Design the bulkhead that takes a drone's parachute load into its body.

- Datum: body axis; x to port, z up. The body's inside radius is 86.9. Strips 16 high and 1 thick run along both sides from x = 85.4.
- The riser's block stands on the front face, with M4 screws at x = -14.5 and 42.2, z = 55. The pull is 570 N astern at z = 104, then 570 N upward.
- A servo mount on the aft face has 4.4 mm pegs at x = 16.1 and 59.1, z = 35.8; their pitch scatters by a few tenths.
- The servo's crank passes through within x = 21 to 35, z = 45.5 to 52.5.
- A 12 mm data socket sits at x = -36, z = 46.
- The battery floor has two tabs, 20 x 3, at x = ±30, z = -46.5.
- Cable bundles pass on both sides near x = ±62, z = 4.
- Make 150 a year, as light as the load allows.

The astern pull acts above the frame's rim, so the block tips about that rim. 570 N x 17 mm over a lever of 32 mm puts about 310 N on the two screws together. I choose 3 mm aluminium 6061-T6, which holds that clamping without crushing. Every feature goes straight through, so one laser cut makes the plate.

The disc has a radius of 86.75 mm, which leaves 0.15 mm for glue, with notches for the side strips. The near peg gets a round 4.5 mm hole and locates the servo mount. The far one gets a slot 5.1 mm long, which takes up the scatter in pitch. The crank's window is 18 x 9 mm.

Three long slots and two 24 mm holes lighten the plate below and beside the block. About 7 mm of metal stays between the largest slot and the floor's tab slots. Each side has a 26 mm hole for cables.

The part in build123d (millimetres):

```python
"""Middle frame. Drawn with x to port and y up from the body's axis; z runs forward from the aft face."""

import math
from build123d import *

BOND = 0.1
PLY = 3
SERVO_LUGS = ((-12, -8), (31, -8), (9.5, -34))
ARM_Z, ARM_T, SERVO_STAND = 2, 2.5, 6.5
BODY_R, SHELL = 88, 1.1
TAPER_Y, TAIL_Y, TAIL_R = 650, 790, 61
LINING = SHELL + 0.15
MIDDLE_FRAME_Y = 444
MIDDLE_T = 3  # this frame is aluminium, since it takes the parachute's pull
DATA_AT = (-36, 46)
DATA_D = 12
STRIP_W = 16
STRIP_X = 85.4
CABLE_WAY, CABLE_WAY_D = (62, 4), 26
RELEASE_Z = 55
RELEASE_TRAVEL = 12
RELEASE_LUGS = ((-8.5, -3.5), (3.5, 17.5))
SPOOL_D = 12
SPOOL_T = 2.5
SPOOL_GROOVE = 4.2
CRANK_GAP = 0.7
FLOOR_Z = -45
TAB_W = 20
TAB_X = 30
CAP = {2: (3.8, 2, 1.5), 3: (5.5, 3, 2.5), 4: (7, 4, 3)}
CLEAR = {2: 2.2, 3: 3.4, 4: 4.5}
SIDES = (1, -1)
TAPER_R = ((TAIL_Y - TAPER_Y) ** 2 + (BODY_R - TAIL_R) ** 2) / (2 * (BODY_R - TAIL_R))


def hull_radius(y, inset=0.0):
    return BODY_R - TAPER_R + math.sqrt((TAPER_R - inset) ** 2 - max(y - TAPER_Y, 0) ** 2)


def frame_blank(y):
    """A frame's disc, with notches for the seam strips and a cable way on each side."""
    with BuildSketch() as disc:
        Circle(round(hull_radius(y, LINING), 2))
        if y < TAPER_Y:
            with Locations(*[(side * (STRIP_X + 5 - BOND), 0) for side in SIDES]):
                Rectangle(10, STRIP_W + 1, mode=Mode.SUBTRACT)
            with Locations(*[(side * CABLE_WAY[0], CABLE_WAY[1]) for side in SIDES]):
                Circle(CABLE_WAY_D / 2, mode=Mode.SUBTRACT)
    return disc.sketch


MOUNT_PEG, PEG_FLOAT = 4.4, 0.6


def peg_holes(servo):
    """The peg beside the servo's shaft locates the mount. The far one stands in a slot, which takes up the print's scatter."""
    near, far = [(servo.position.X + x, servo.position.Z + z) for x, z in SERVO_LUGS[:2]]
    with BuildSketch() as holes:
        with Locations(near):
            Circle((MOUNT_PEG + BOND) / 2)
        with Locations(far):
            SlotCenterToCenter(PEG_FLOAT, MOUNT_PEG + BOND)
    return holes.sketch


SPOOL_X = RELEASE_LUGS[1][1]  # port side of a lug on the riser's block; the pin that holds the riser runs through this lug, and a collar of the pin lies against it
CRANK_X = SPOOL_X + SPOOL_T + SPOOL_GROOVE / 2
RELEASE_SCREW_XS = (RELEASE_LUGS[0][0] - 6, SPOOL_X + 2 * SPOOL_T + SPOOL_GROOVE + RELEASE_TRAVEL + CAP[4][0] / 2)  # the second screw's head stops that pin when the crank has drawn it
RELEASE_SERVO = Pos(CRANK_X + RELEASE_TRAVEL / 2, MIDDLE_FRAME_Y + SERVO_STAND, RELEASE_Z - SPOOL_D / 2 - CRANK_GAP - ARM_Z - ARM_T)
FLOOR_TABS = [(side * TAB_X, FLOOR_Z - PLY / 2) for side in SIDES]

with BuildPart() as frame:
    with BuildSketch():
        add(frame_blank(MIDDLE_FRAME_Y))
        with Locations((RELEASE_SERVO.position.X - 1, RELEASE_Z - SPOOL_D / 2)):
            RectangleRounded(18, 9, 2, mode=Mode.SUBTRACT)  # the crank swings through here
        add(peg_holes(RELEASE_SERVO), mode=Mode.SUBTRACT)
        for places, d in (([(x, RELEASE_Z) for x in RELEASE_SCREW_XS], CLEAR[4]), ([DATA_AT], DATA_D + 2 * BOND), ([(side * 62, -30) for side in SIDES], 24)):
            with Locations(*places):
                Circle(d / 2, mode=Mode.SUBTRACT)
        for at, size in (((0, -17), (86, 42)), ((-18, 21), (52, 20)), ((0, -66), (60, 18))):
            with Locations(at):
                SlotOverall(*size, mode=Mode.SUBTRACT)
        with Locations(*FLOOR_TABS):
            Rectangle(TAB_W + 2 * BOND, PLY + 2 * BOND, mode=Mode.SUBTRACT)
    extrude(amount=MIDDLE_T)

result = frame.part
```
